This panel closes half of one long side of a laboratory machine's service bay. Take x = 0 at its middle, y = 0 at the frame's front face (inward positive) and z = 0 at the underside of the lower frame rail.

- The rail has M5 threads in its underside at x = 0 and ±440, y = 25.
- Frame posts start 527 mm from the middle at one end and 557 mm at the other. The same panel has to fit either half of the side, so nothing may reach under the rail beyond x = ±527.
- A fixed rim overhangs the top: its lower edge is at z = 361, and its inner face lies 3 mm in front of the frame.
- The panel may span x = ±577.

Staff take it off for service with one tool, from below. It sees wiping, solvent splashes and the odd knee, and needs an earth connection. We need 40 a year.

Solvent splashes and wiping argue against paint, so I use bare 304 sheet, which also takes an earth stud. At 1.2 mm it slips into the 3 mm gap behind the rim with 1.8 mm to spare.

The face is 1139 mm wide. Its top edge reaches z = 372, so 11 mm is tucked behind the rim and needs no screws. To remove the panel, one takes out the screws, lowers it until the edge is free and pulls it away.

At the bottom a 38 mm lip bends in under the rail, with an inside radius of 1.2 mm. It is 1040 mm long, which keeps it 7 mm clear of the nearer post. Three 5.5 mm holes take the M5 screws from below, out of sight. Laser cutting and a single bend need no tooling of their own.

The part in OpenSCAD (millimetres):

```openscad
// Panel. Here z = 0 lies 183.5 mm above the underside of the lower frame rail; x and y are as in the brief.

$fn = 96;
eps = 0.01;

CLEARANCE = 5.5;  // M5, ISO 273 medium

TUBE = 50;
BAY_LOW = 378;
TABLE_TOP = 745;
LONG_HOLES = [-440, 0, 440];
PANEL_T = 1.2;
PANEL_W = 1139;
PANEL_Z = (BAY_LOW + TABLE_TOP) / 2;
PANEL_LOW = BAY_LOW - PANEL_Z;
PANEL_TOP = TABLE_TOP - PANEL_Z;
// a panel tucks in behind the rim, and its lip is screwed on under the rail
PANEL_LIP = [1040, 38];
PANEL_TUCK = 5;
PANEL_R = 2;     // corners of the sheet
BEND_R = PANEL_T;  // inside radius of the bend

function arc(c, r, from, to, n = 24) =
    [for (k = [0:n]) let (a = from + (to - from) * k / n) c + r * [cos(a), sin(a)]];

module sheet() {
    low = PANEL_LOW + PANEL_T;
    rotate([90, 0, 0])
        linear_extrude(PANEL_T)
            offset(r = PANEL_R) offset(delta = -PANEL_R)
                translate([-PANEL_W / 2, low])
                    square([PANEL_W, PANEL_TOP + PANEL_TUCK - low]);
}

// Sheet of thickness PANEL_T, bent to the inside radius BEND_R, drawn in y and z.
module lip() {
    bend = [BEND_R, PANEL_LOW + BEND_R];
    rotate([90, 0, 90])
        linear_extrude(PANEL_LIP[0], center = true)
            polygon(concat(
                [[0, 0], [-PANEL_T, 0]],
                arc(bend, BEND_R + PANEL_T, 180, 270),
                [[PANEL_LIP[1], PANEL_LOW - PANEL_T], [PANEL_LIP[1], PANEL_LOW]],
                arc(bend, BEND_R, 270, 180)
            ));
}

module panel_sheet() {
    difference() {
        union() {
            sheet();
            lip();
        }
        for (x = LONG_HOLES)
            translate([x, TUBE / 2, PANEL_LOW - PANEL_T - eps])
                cylinder(d = CLEARANCE, h = PANEL_T + 2 * eps);
    }
}

panel_sheet();
```
